- Job: make a stiff right-angled joint between two aluminium bars of a lamp tower, where one bar butts against the side of the other.
- Datum: the joint's outer corner; x and y run along the bars.
- Bars: 40 by 40 mm, outer faces flush. Each has a slot along its middle, 20 mm from the outer edge, in which toothed M8 nuts slide; when tightened, their teeth bite through the anodising. The upright runs along y; the other starts at x = 40.
- Load: 30 Nm in the plane of the joint. It comes from a 150 N push at the top, shared by four posts. The joints at the middle cross bars have the most: they take the bending of the post above and below them, each over half its length (37.5 N × (0.58 m + 0.22 m)).
- The bars are anodised, and the part must also carry the tower's safety earth from one to the other.
- Sensors on the bars leave 135 mm along each.
- Eleven in each robot: 220 a year.

This joint has to hold its angle and conduct. A flat plate on the flush outer faces does both, and laser cutting makes it in one step from 5 mm 6061-T6.

Each arm is 120 mm long, three bar widths, inside the 135 mm available. Five 8.5 mm holes sit on the slots' centrelines at 40 mm pitch: one at the corner, two more along each arm. The butting bar is held by two screws 40 mm apart, so 30 Nm puts 750 N on each, which the clamping of an M8 screw carries by friction.

The outline is a 120 mm square with one corner cut off, from (120, 40) to (40, 120). Each arm is still 40 mm wide at its tip and covers the bar, while the web between them stiffens the angle.

The plate is tumbled to take off the burrs and left bare, because a coat would break the earth path under the screw heads. That path runs from bar to bar through the toothed nuts, their screws and the plate. All corners have a 2 mm radius.

The part in build123d (millimetres):

```python
"""Gusset."""

from build123d import *

PROFILE = 40
HALF = PROFILE / 2
GUSSET, PLATE_T = 3 * PROFILE, 5
GUSSET_HOLES = [(HALF, HALF), *[p for k in (1, 2) for p in ((HALF + k * PROFILE, HALF), (HALF, HALF + k * PROFILE))]]

with BuildPart() as gusset:
    with BuildSketch() as outline:
        Polygon((0, 0), (GUSSET, 0), (GUSSET, PROFILE), (PROFILE, GUSSET), (0, GUSSET), align=None)
        fillet(outline.vertices(), 2)
        with Locations(*GUSSET_HOLES):
            Circle(4.25, mode=Mode.SUBTRACT)
    extrude(amount=PLATE_T)

result = gusset.part
```
